- Closes the rear end of an acetal valve block in a hand-held pipette filler, permanently and airtight at about 30 kPa. A leak here lets the pipette drip.
- Block's end: two round barrels 9.15 mm across and 24.5 mm apart, joined by a web 5.35 mm wide. The sides widen forward at 0.6°. An air gallery, 15.7 x 2.6 mm, opens between the barrels.
- On each barrel's axis a brass tail, 3.94 mm thick, passes through and slides 7 mm. A greased O-ring, 3.8 x 1 mm, must seal it here with 16 to 17% squeeze.
- A clip on each tail rests on this part's rear face, 2.5 mm behind the block's end, with 5 N from a spring.
- Two housing ribs behind that face, 6 and 18.5 mm above the lower axis, take the finger's push of up to 13 N. Two more, 36.1 mm apart, hold its ends.
- 20,000 a year.

The joint must be airtight for good, round an outline with two barrels and a web. An ultrasonic weld does that without screws or a gasket, and it needs the block's own material, so the cover is moulded in acetal.

Acetal melts sharply, which suits a shear joint. The rim laps the block by 1.8 mm. Its first 0.6 mm slips over the block and locates the cover. The next 1.2 mm is 0.2 mm too tight on each side, and that step melts as the cover is pressed home. The rim is 1.2 mm thick to hold against the spreading.

Each O-ring lies in a 5.6 mm pocket, 1.3 mm deep, open toward the block. It is dropped in before welding, and the block's end then closes the pocket. Round the 3.94 mm tail this leaves 0.83 mm for the 1 mm cord, a squeeze of 17%.

The rear face is flat. The welding horn, the clips and the housing's ribs all bear on it.

CAD program (CadQuery, mm):

```python
"""Valve cover."""

import math
import cadquery as cq

DRAFT = 0.6
SLOPE = math.tan(math.radians(DRAFT))
TRIGGER_PITCH = 24.5
BARREL_D = 9.4
PORT_X = 22
BLOCK_END = 33.8
WEB_W = 5.6
COVER_T, COVER_RIM, COVER_LAP, WELD_L, WELD_SHEAR = 2.5, 1.2, 1.8, 1.2, 0.2  # an ultrasonic shear joint
GLAND_W = 1.3
TAIL_GLAND_D = 5.6
TAIL_D = 3.94
BORES = [(0, TRIGGER_PITCH), (0, 0)]


def seam(plane, grow):
    """The outline of the valve block's rear end, where the cover is welded on."""
    draft = (BLOCK_END - PORT_X) * SLOPE
    r = BARREL_D / 2 + grow - draft
    w = WEB_W / 2 + grow - draft
    h = math.sqrt(r**2 - w**2)  # where the web meets the barrels
    return (
        plane.moveTo(w, h)
        .lineTo(w, TRIGGER_PITCH - h)
        .threePointArc((0, TRIGGER_PITCH + r), (-w, TRIGGER_PITCH - h))
        .lineTo(-w, h)
        .threePointArc((0, -r), (w, h))
        .close()
    )


height = COVER_LAP + COVER_T
rim = seam(cq.Workplane("YZ", origin=(-COVER_LAP, 0, 0)), COVER_RIM + 0.05)
cover = seam(rim.workplane(offset=height), COVER_RIM + 0.05 - height * SLOPE).loft()

for start, grow in ((0, -WELD_SHEAR), (-WELD_L, 0.05)):  # the rim's mouth locates it on the block, and the step behind that melts
    cover = cover.cut(seam(cq.Workplane("YZ", origin=(start, 0, 0)), grow).extrude(-COVER_T))

cover = cover.cut(cq.Workplane("YZ").pushPoints(BORES).circle(TAIL_GLAND_D / 2).extrude(GLAND_W))
cover = cover.cut(cq.Workplane("YZ").pushPoints(BORES).circle(TAIL_D / 2 + 0.15).extrude(2 * COVER_T))

result = cover
```
